Your piece joins the two actuators of a robot's wrist. Both are 42 mm across and 38 mm long. The datum is on the pitch axis, which runs along y; z points up the forearm. The yaw axis runs along x at z = −58.

The link is fixed to the case of the pitch actuator, whose rear face is at y = 19. That face has four M3 threads and two 3 mm pins on a 33 mm circle. The link carries the yaw actuator by its output face at x = −19, which has an 18 mm pilot and four M3 threads on a 27 mm circle. A cable plugs into the middle of that output.

The forearm's blade lies beyond y = −19 and the hand's bracket beyond x = 19; both turn past the link. Peak torque is 9 N m on either axis. The hand carries 1.5 kg. 200 a year, for dry use in and out of doors.

The two fixing faces stand at right angles, one above the other. That gives a cheek, a shelf and a second cheek, and they are milled as one piece from 7075-T6. Joints between thin plates would add play at the hand.

Both cheeks are 5 mm thick, and the shelf between the actuators is 6 mm. The shelf lies midway, from z = −26 to −32, and clears each drum by 5 mm. Its free edges stop at 18 mm, 1 mm short of the forearm's blade and the hand's bracket.

At the shelf the upper cheek is 42 mm wide. A peak of 9 N m across it gives 9,000 / (42 × 5² / 6) = 51 MPa, so stiffness and thread engagement govern, not strength. The cheeks are rounded about the axes. The 18 mm pilot bore goes right through and lets the cable's plug in.

The part in OpenSCAD (millimetres):

```openscad
// Wrist link.

$fn = 96;

WRIST_PITCH_Z = -200;
WRIST_YAW_Z = -258;
PRESS = 0.02;

// The wrist's actuators
WRIST_LENGTH = 38;
WRIST_OUT_CIRCLE = 27;
WRIST_OUT_COUNT = 4;
WRIST_REAR_CIRCLE = 33;
ACTUATOR_PILOT = 18;
ACTUATOR_PIN = 3;
WRIST_PLATE = 5;
CLEARANCE = 3.4;  // for M3

inner = WRIST_LENGTH / 2;
span = WRIST_YAW_Z - WRIST_PITCH_Z;
outer = inner + WRIST_PLATE;
top = span / 2 + 3;
under = span / 2 - 3;

module bolt_circle(diameter, count = 6, start = 30)
    for (k = [0 : count - 1])
        rotate(start + 360 * k / count)
            translate([diameter / 2, 0])
                children();

// A disc at height v that tapers to the edge between two corners.
module cheek(v, radius, corners)
    hull() {
        translate([0, v]) circle(radius);
        polygon(concat([[0, v]], corners));
    }

// Pilot bore and screw holes for an actuator's output.
module actuator_seat() {
    circle(d = ACTUATOR_PILOT);
    bolt_circle(WRIST_OUT_CIRCLE, WRIST_OUT_COUNT, 180 / WRIST_OUT_COUNT)
        circle(d = CLEARANCE);
}

// Screw and pin holes for an actuator's rear face.
module actuator_back() {
    bolt_circle(WRIST_REAR_CIRCLE, 2, 90) circle(d = ACTUATOR_PIN + PRESS);
    bolt_circle(WRIST_REAR_CIRCLE, 4, 45) circle(d = CLEARANCE);
}

union() {
    translate([-outer, -18, under])
        cube([outer + 18, 18 + outer, top - under]);

    // wrist pitch
    translate([0, outer, 0])
        rotate([90, 0, 0])
            linear_extrude(WRIST_PLATE)
                difference() {
                    cheek(0, 21, [[-outer, top], [18, top]]);
                    actuator_back();
                }

    // wrist yaw
    translate([-outer, 0, 0])
        rotate([90, 0, 90])
            linear_extrude(WRIST_PLATE)
                difference() {
                    cheek(span, 18, [[outer, under], [-18, under]]);
                    translate([0, span]) actuator_seat();
                }
}
```
